Load rollers under a pallet truck's forks each turn on a fixed axle between two side plates. Please design the axle. All positions are measured each way from the roller's middle.

- Roller: 60 wide, on two 6204 bearings (20 bore, 14 wide) set flush with its ends.
- A 2 mm shim ring, 20 bore, lies at each end of the roller.
- Side plates: 10 thick, from 32 to 42, each with a 16 mm hole. The axle must not turn or wander in them, and it keeps them apart.
- Swinging arms pass outside the plates, from 44 outward.
- Load: 3.2 kN on the roller.
- The axle stands still while the roller turns. Indoor floors with some dust.
- 800 axles a year.

Bearings and plates set the diameters: 20 mm in the middle, 16 at the ends. The middle is 64 long, exactly roller plus two shims, so its shoulders space the plates and nothing else is needed between them.

The ends are 10 long and 0.04 mm over the holes' size. Pressed in, they can't turn, and no nut or clip sticks out toward the arms, 2 mm away. Chamfers of 0.5 to 1 mm lead them in.

Each bearing passes on 1.6 kN, 14 mm from the plate's middle. That is 22 N·m, or 29 MPa in the 20 mm section; the step to 16 sees about 20. Plain C45 is therefore enough. It needs no hardening either, because the inner rings don't turn on it.

Every surface is round about one axis, so the axle is turned complete from bar.

The part in FreeCAD (millimetres):

```python
"""Roller axle."""

import FreeCAD as App
import Part
from FreeCAD import Vector

BOGIE_Y = 37
BOGIE_T = 10
AXLE_END_D = 16
PRESS = 0.04


def spin(profile):
    """Revolves (r, z) corners about z."""
    points = [Vector(r, 0, z) for r, z in profile]
    section = Part.Face(Part.makePolygon(points + points[:1]))
    return section.revolve(Vector(0, 0, 0), Vector(0, 0, 1), 360)


def roller_axle_profile():
    """The middle takes two 6204 bearings; the ends are pressed into the bogie plates."""
    seat, end, shoulder, tip = 10, (AXLE_END_D + PRESS) / 2, BOGIE_Y - BOGIE_T / 2, BOGIE_Y + BOGIE_T / 2
    half = [(seat, shoulder - 0.5), (seat - 0.5, shoulder), (end, shoulder), (end, tip - 1), (end - 0.5, tip), (0, tip)]
    return [(r, -z) for r, z in half[::-1]] + half


axle = spin(roller_axle_profile())

result = axle
Part.show(result)
```
